An electric lead, Ø5.2, enters a servo's housing square to a mounting plate. A tug of 50 N on it must end in a bracket, not in the solder joints.

The lead's axis on the plate is the origin, with z up from the plate. The lead's jacket ends at z = 17, and only its thin wires go on from there. A nylon P-clip, 10 mm wide, grips the lead at z = 23; its legs point along +x, with an M4 hole at x = 10.5 and their seat at y = −3.8. The plate offers M3 threads at (5.5, 4) and (13.5, 4). Two Ø32 cylinders stand near, at (−13.2, −17.2) and (25.2, −21.6), and the cover's roof is at z = 33.7. A screw's Ø9 washer lies on the plate at (8.2, 13.9). There is no room for a spanner behind the clip. The air is dry but dusty, with vibration. Yearly need: 1,500.

An angle bent once from 2 mm DC01 links the two screw faces. It is laser cut, bent to an inside radius of 2 mm and zinc plated.

The upright's face lies at y = −3.8, flat under the clip's legs, and rises to 30 mm, past the clip and below the roof. The foot runs below the end of the lead's jacket to y = 9, 0.4 mm short of the washer, and both M3 screws can be reached from above through Ø3.4 holes.

It is 17 mm wide, from x = 1 to 18. That holds both screws, and keeps its corners 2.2 and 1.4 mm from the two cylinders.

The tug acts 4.8 mm from the upright's middle, so it bends it with 50 × 4.8 / 11.3 = 21 MPa; stiffness and screw grip set the 2 mm, not strength.

A Ø5.4 hole takes an M4 clinch nut, so the clip's screw is driven from one side. An M4 clinch nut needs 6.9 mm from the hole's centre to the edge, or the edge bulges as the nut is pressed in. That sets the upright's height: 29 mm would leave only 6 mm above the centre, while 30 mm gives 7 mm and still leaves 3.7 mm below the roof. The free corners have R2.

CAD program (build123d, mm):

```python
"""Lead bracket."""

from build123d import *

SCREW_HOLE = 3.4
CLINCH_HOLE = {3: 4.2, 4: 5.4}
LEAD_D = 5.2
SHEET_T, BEND_R = 2, 2
CLAMP_T = 1.2
CLAMP_SCREW = 4
CLAMP_REACH = 10.5
CLAMP_Z = 23
CLAMP_FACE = -LEAD_D / 2 - CLAMP_T
BRACKET_FROM, BRACKET_TO, BRACKET_FOOT, BRACKET_H, BRACKET_R = 1, 18, 9, 30, 2  # the height keeps the clinch nut's centre 7 from the top edge
BRACKET_HOLES = [(5.5, 4), (13.5, 4)]

with BuildPart() as bracket:
    back = CLAMP_FACE - SHEET_T
    with BuildSketch(Plane.YZ.offset(BRACKET_FROM)) as section:
        Polygon((back, 0), (BRACKET_FOOT, 0), (BRACKET_FOOT, SHEET_T), (CLAMP_FACE, SHEET_T), (CLAMP_FACE, BRACKET_H), (back, BRACKET_H), align=None)
        fillet(section.vertices().sort_by_distance((CLAMP_FACE, SHEET_T, 0))[0], BEND_R)
        fillet(section.vertices().sort_by_distance((back, 0, 0))[0], BEND_R + SHEET_T)
    extrude(amount=BRACKET_TO - BRACKET_FROM)
    fillet(bracket.edges().filter_by(Axis.Z).group_by(Axis.Y)[-1] + bracket.edges().filter_by(Axis.Y).group_by(Axis.Z)[-1], BRACKET_R)
    with Locations(*BRACKET_HOLES):
        Hole(SCREW_HOLE / 2)
    with Locations(Location((CLAMP_REACH, CLAMP_FACE, CLAMP_Z), (90, 0, 0))):
        Hole(CLINCH_HOLE[CLAMP_SCREW] / 2)

result = bracket.part
```
